- Where a servo's lead leaves its plastic case, this part fills the opening and keeps a tug off the solder joints.
- Datum: the seam between case and cover, and the middle of the notch.
- Notch in the case's end wall: 5.2 mm wide, 2.8 mm high from the seam, wall 1 mm thick. The cover closes its open side at the seam.
- Inside the wall, the cover leaves a pocket 6.7 mm wide, with a rib 0.9 mm behind the wall.
- Lead: three round wires of 1.0 mm, side by side at 1.05 mm pitch, centred 1.4 mm above the seam.
- Tug on the lead: 10 N outward.
- Dry use, 200,000 a year.

A soft part can fill the notch and grip the wires by being squeezed, so this is a thermoplastic elastomer, injection moulded.

The neck is as wide as the notch, 5.2 mm, but 3.15 mm high against 2.8. Closing the cover squeezes it by 0.35 mm, about 11 percent, and so presses it onto the lead. The slot for the wires is 3.1 x 1.0 mm, their own outline, so the squeeze starts to grip at once.

The flange inside is 6.6 x 3.6 mm and 0.9 mm thick, to fit in front of the rib. It overlaps the notch by 0.7 mm at each side and 0.8 mm above, and bears on the wall when the lead is pulled. The wires are held by friction alone, so the 10 N tug has to be tested.

The slot runs straight through along the lead, and a blade in the mould's core forms it.

The part in CadQuery (millimetres):

```python
"""Grommet. The cover squeezes the neck in the notch and so onto the lead; the flange takes the lead's pull on the inside of the wall."""

import cadquery as cq

WALL = 1
LOWER_SEAM = 1.7
WIRE_D, WIRE_PITCH, LEAD_Z = 1, 1.05, 3.1
NOTCH_W, NOTCH_H, GROMMET_FLANGE, GROMMET_SQUEEZE = 5.2, 2.8, (0.9, 6.6, 3.6), 0.35

flange_t, flange_w, flange_h = GROMMET_FLANGE
flange = cq.Workplane("XY").box(flange_t, flange_w, flange_h, centered=(False, True, False))
neck = cq.Workplane("XY", origin=(-WALL, 0, 0)).box(
    WALL, NOTCH_W, NOTCH_H + GROMMET_SQUEEZE, centered=(False, True, False)
)
lead = (
    cq.Workplane("YZ", origin=(0, 0, LEAD_Z - LOWER_SEAM))
    .slot2D(2 * WIRE_PITCH + WIRE_D, WIRE_D)
    .extrude(WALL, both=True)
)
grommet = flange.union(neck).cut(lead)

result = grommet
```
